- Presses a roller on a coil of thin metal strip, so that the coil stays tight while it unwinds.
- Datum: the pivot, a fixed 4 mm pin between two plates 40 mm apart. The coil's centre is 42 mm away.
- The coil shrinks from 74 mm to a 32 mm hub. The strip leaves it at the pivot's bearing when full, and 38° earlier on the hub. The roller must press at least 10° before that point.
- A drum wall stands at radius 46.5 round the coil's centre.
- The coil lies between two flanges, 75 mm across and 35.2 apart. As it shrinks, the arm swings in between them.
- Roller: 6 mm across, 23.8 long, on a 2 mm pin.
- Two bushes: shank 5.5 x 4.8, flange 2.9 thick.
- A torsion spring round the pivot, 8.1 across and 22.9 long, gives 490 N mm on the full coil. Its leg bears 13.6 mm along the arm and 5.1 towards the drum.
- Vacuum, no liquid lubricant.
- Eight a year.

The arm is 33 mm long. On the bare hub this puts the roller about 49° before the pivot's bearing, and so 11° before the strip leaves. On the full coil 490 N mm acts at a lever of 31 mm, which gives 16 N.

Between coil and drum there are only about 9 mm, so the body is a crescent: it clears the full coil by 0.7 mm and the drum by 0.3. I mill it from 6061-T6, 34 mm high, so that the two bush flanges fill the 40 mm gap with 0.2 to spare. Between the coil's flanges that leaves (35.2 - 34)/2 = 0.6 mm at each side.

Two windows 24 mm high take the spring and the roller and leave cheeks 5 mm thick, joined by a web of 9 mm. The spring's leg pushes on a 2 mm pin across the cheeks with 490/14 = 35 N. Bending stress in the cheeks stays below 5 MPa, so stiffness and room set the sizes, not strength.

The part in FreeCAD (millimetres):

```python
"""Rocker. Pivot at the origin, roller on +X, the coil toward +Y."""

import math
import FreeCAD as App
import Part
from FreeCAD import Vector

DOWEL = 2


def turned(point, degrees):
    """A point turned about the origin; what follows x and y is kept."""
    c, s = math.cos(math.radians(degrees)), math.sin(math.radians(degrees))
    return (point[0] * c - point[1] * s, point[0] * s + point[1] * c, *point[2:])


COIL_D = 74
WRAP_SQUEEZE = 0.05
ROLLER_D = 6
PIVOT = (42, 0)
ROCKER_ARM = 33
ROCKER_H = 34
ROCKER_BOSS_R = 4.2
CHEEK = 5
ROCKER_WEB = 18.5
BUSH_D = 5.5
TENSION_WIRE = 1.7
TENSION_R = 3.2
TENSION_WRAP = 12 * 360 + 40
TENSION_LEGS = (9.5, 16)
TENSION_START = 150
POST_R = 46.2


def rocker_heading(coil_d):
    """From the pivot to the roller, when that lies on a coil of this diameter."""
    reach = (coil_d + ROLLER_D) / 2
    return 180 + math.degrees(math.acos((PIVOT[0]**2 + ROCKER_ARM**2 - reach**2) / (2 * PIVOT[0] * ROCKER_ARM)))


ROCKER_HEADING = rocker_heading(COIL_D + 2 * WRAP_SQUEEZE)


def in_rocker(point):
    """A point measured from the coil's centre, with the pivot on +X, put into the rocker's own axes, which are turned over."""
    x, y = turned((point[0] - PIVOT[0], point[1] - PIVOT[1]), -ROCKER_HEADING)
    return x, -y


def on_leg(beyond, along):
    """A point beside the leg of the spring that bears on the rocker, measured from the coil's centre, with the pivot on +X."""
    x, y = turned((TENSION_R + beyond, along), TENSION_START + TENSION_WRAP)
    return PIVOT[0] + x, PIVOT[1] + y


SPRING_PIN = in_rocker(on_leg((TENSION_WIRE + DOWEL) / 2, TENSION_LEGS[1] - 2))


def outline(corners):
    """A face through corners (x, y, radius)."""
    points = [Vector(x, y, 0) for x, y, _ in corners]
    arcs = []
    for i, (_, _, radius) in enumerate(corners):
        corner = points[i]
        back = (points[i - 1] - corner).normalize()
        ahead = (points[(i + 1) % len(points)] - corner).normalize()
        half = back.getAngle(ahead) / 2
        reach = radius / math.tan(half)
        middle = (back + ahead).normalize() * (radius / math.sin(half) - radius)
        arcs.append((corner + back * reach, corner + middle, corner + ahead * reach))
    edges = []
    for i, arc in enumerate(arcs):
        edges.append(Part.Arc(*arc).toShape())
        edges.append(Part.LineSegment(arc[2], arcs[(i + 1) % len(arcs)][0]).toShape())
    return Part.Face(Part.Wire(edges))


def window_block(x, height):
    """A block along Y, centred on x, with rounded corners."""
    block = Part.makeBox(30, 24, height, Vector(x - 15, -12, -height / 2))
    along_y = [e for e in block.Edges if e.BoundBox.YLength > 23]
    return block.makeFillet(2.1, along_y)


def bore(point, inward, d, depth, lead_in=0.0):
    tool = Part.makeCylinder(d / 2, depth, point, inward)
    if lead_in:
        tool = tool.fuse(Part.makeCone(d / 2 + lead_in, d / 2, lead_in, point, inward))
    return tool


window, clear, boss, nose = ROCKER_H - 2 * CHEEK, COIL_D / 2 + 0.7, ROCKER_BOSS_R, ROLLER_D / 2 - 0.6

profile = outline([(-boss, boss, 4), (-boss, -3.2, 4), (ROCKER_WEB, -9.5, 20), (ROCKER_ARM + nose, -nose, 3), (ROCKER_ARM + nose, nose, nose)])
profile.translate(Vector(0, 0, -ROCKER_H / 2))
rocker = profile.extrude(Vector(0, 0, ROCKER_H))
coil_centre = Vector(*in_rocker((0, 0)), -ROCKER_H / 2 - 1)
rocker = rocker.cut(Part.makeCylinder(clear, ROCKER_H + 2, coil_centre))
rocker = rocker.common(Part.makeCylinder(POST_R, ROCKER_H + 2, coil_centre))

# windows for the spring and for the roller
for x in (ROCKER_WEB - 15, ROCKER_ARM - ROLLER_D / 2 - 2.2 + 15):
    rocker = rocker.cut(window_block(x, window))

for z, inward in ((ROCKER_H / 2, Vector(0, 0, -1)), (-ROCKER_H / 2, Vector(0, 0, 1))):
    rocker = rocker.cut(bore(Vector(0, 0, z), inward, BUSH_D, CHEEK, 0.2))
    for x, y in (SPRING_PIN, (ROCKER_ARM, 0)):
        rocker = rocker.cut(bore(Vector(x, y, z), inward, DOWEL, CHEEK, 0.2))

result = rocker.removeSplitter()
Part.show(result)
```
